1,000 fixed spacers a year are needed for routing spindles. Each separates the outer rings of two front bearings and stops the shaft when air pushes it forward at a tool change. Positions run rearward from the front bearing's rear face.

- Barrel: 22 mm bore; bearings and spacer slide in from the front.
- Outer rings: faces at 0 and 6 mm. The front ring's face begins at 17.3 mm diameter, the rear one's at 19 mm.
- Turning inner spacer: 13 mm across from 0, widening to 14 mm between 2.5 and 3 mm, then a 17 mm collar from 3 to 6 mm. It is on the shaft first.
- Tool change: at standstill the shaft is pushed with up to 420 N. The collar must land after 0.08 mm of travel, to spare the balls.
- Running: the collar turns at up to 80,000 rpm and must touch nothing.

A step inside the ring does the catching. It faces rearward at 2.92 mm, 0.08 mm ahead of the collar's face. Ahead of it the bore is 15 mm, small enough to hold the 17 mm collar on a 50 mm² ring, where 420 N gives 8.4 MPa. It is also wide enough to pass over the inner spacer's 14 mm root.

The land ahead of that step is 2.92 mm thick, and the front outer ring supports it from 17.3 mm outward, so it hardly bends. Behind the step the bore opens to 18.6 mm, which leaves 0.8 mm round most of the spinning collar. A sloped corner keeps metal at the land's root and still clears the collar by 0.3 mm.

The outside is 21.95 mm, so the ring slides into the barrel without forcing the bearings off line. Its rear edge enters first and has a 0.3 mm chamfer.

The ring is turned from 100Cr6, hardened to 58 HRC and ground. Its 6 mm length must match the inner spacer's, so the two are ground as a pair.

CAD program (OpenSCAD, mm):

```openscad
// Outer spacer.

$fn = 96;

EDGE = 0.3;
FRONT_OD = 22;
SPACER_L = 6;
// at a tool change the inner spacer's collar lands in the outer spacer, so that the balls bear none of the push
CATCH_D = 17;
CATCH_GAP = 0.08;

outside_r = (FRONT_OD - 0.05) / 2;
catch_z = SPACER_L / 2 - CATCH_GAP;

// Half the section: x is the radius, y the station along the axis.
outside = [
    [outside_r, 0],
    [outside_r, SPACER_L - EDGE],
    [outside_r - EDGE, SPACER_L]
];

inside = [
    [(CATCH_D + 1.6) / 2, SPACER_L],
    [(CATCH_D + 1.6) / 2, catch_z + 0.5],
    [(CATCH_D + 0.6) / 2, catch_z],
    [(CATCH_D - 2) / 2, catch_z],
    [(CATCH_D - 2) / 2, 0]
];

rotate_extrude()
    polygon(concat(outside, inside));
```
